Three of these hold a battery module's circuit board exactly 6 mm off a controller card, so that a stacking connector between them mates fully; that makes 150,000 a year. Each stands on the top face of a 1.2 mm board, at a plated 2.3 mm hole in a 4.6 mm land printed with solder paste, with 2.5 mm of room below that face and 4.4 mm of width above it. An M2 x 0.4 screw, 4 mm long under its head, comes through the 1.57 mm card at 0.2 N m, and for delivery the same screw is parked in the post without the card.

I turn the post from 3.5 mm free-cutting brass bar, tap it, tumble it and tin it for soldering. The shoulder sits on the board, and the 6 mm above it sets the gap. A spigot, 2.2 mm across and 2 mm long, passes through the hole and leaves 0.8 mm below the board for a solder fillet.

The joint must resist the screw's torque. Solder round the spigot and under the shoulder offers about 9 + 8 = 17 mm³ of shear moment; at 25 MPa that is 0.43 N m, twice what is needed.

The thread is 4.6 mm deep, so a 4 mm screw can't bottom even with no card in place. The drill goes to 5.3 mm to give the tap room. The hole is blind and ends above the shoulder, which keeps solder out of the thread and leaves the spigot solid. Chamfers of 0.2 mm lead in the screw and the spigot.

The part in OpenSCAD (millimetres):

```openscad
/* Post. */

$fn = 96;

POST_D = 3.5;
POST_H = 6;
POST_EDGE = 0.2;
SPIGOT_D = 2.2;
SPIGOT_L = 2;
THREAD = 2;
PITCH = 0.4;
THREAD_DEEP = 4.6;
DRILL_DEEP = 5.3;

core = THREAD - PITCH;
eps = 0.01;

module post() {
    rotate_extrude()
        polygon([
            [0, 0],
            [POST_D / 2, 0],
            [POST_D / 2, POST_H - POST_EDGE],
            [POST_D / 2 - POST_EDGE, POST_H],
            [0, POST_H]
        ]);
}

module spigot() {
    rotate_extrude()
        polygon([
            [0, -SPIGOT_L],
            [SPIGOT_D / 2 - POST_EDGE, -SPIGOT_L],
            [SPIGOT_D / 2, -SPIGOT_L + POST_EDGE],
            [SPIGOT_D / 2, eps],
            [0, eps]
        ]);
}

module bore() {
    translate([0, 0, POST_H])
        rotate_extrude()
            polygon([
                [0, eps],
                [0, -DRILL_DEEP - core / 2 / tan(59)],
                [core / 2, -DRILL_DEEP],
                [core / 2, -THREAD_DEEP],
                [THREAD / 2, -THREAD_DEEP],
                [THREAD / 2, -POST_EDGE],
                [THREAD / 2 + POST_EDGE, 0],
                [THREAD / 2 + POST_EDGE, eps]
            ]);
}

difference() {
    union() {
        post();
        spigot();
    }
    bore();
}
```
